Cushion for the end of a ring-shaped coil in a plastic case. Four hold the coil, two at each end, so that it neither rattles nor bears hard on the case. 200,000 a year.

Measured from the coil's axis:
- The coil's end is a ring from 33.1 to 40.3 mm radius, with its edges rounded to 2.2 mm.
- The case floor lies 1.4 mm from that face, give or take 0.2 mm.
- The pad is centred 34 mm above or below the axis.
- Free floor there runs from 25 to 39.5 mm out, and 32 mm to each side.
- The coil weighs about 0.43 kg.
- The pad must stay on the floor while the coil is laid in.
- Squeeze when closed: 25 to 40%.

The gap sets the thickness. Foam 2 mm thick is squeezed to 1.4 mm, or 30%. If the gap closes to 1.2 mm it is squeezed 40%, the upper limit; at 1.6 mm the squeeze drops to 20%, below the range, so long gaps must be caught when the coil is gauged.

The pad is a plain strip, 40 x 10 mm. A straight strip only partly follows the ring, but the coil's flat face still presses on it from end to end, 2.8 mm wide at the middle and 3.3 mm at the ends. It spans 29 to 39 mm from the axis and so stays on the free floor.

Self-adhesive foam holds itself in place during assembly. A steel-rule die cuts it, with corners rounded to 0.5 mm.

CAD program (CadQuery, mm):

```python
"""Pad. The origin is the middle of the glued face, not the coil's axis; Z points from the case floor to the coil."""

import cadquery as cq

PAD_L = 40
PAD_W = 10
PAD_T = 2
PAD_R = 0.5

result = (
    cq.Workplane("XY")
    .rect(PAD_L, PAD_W)
    .extrude(PAD_T)
    .edges("|Z")
    .fillet(PAD_R)
)
```
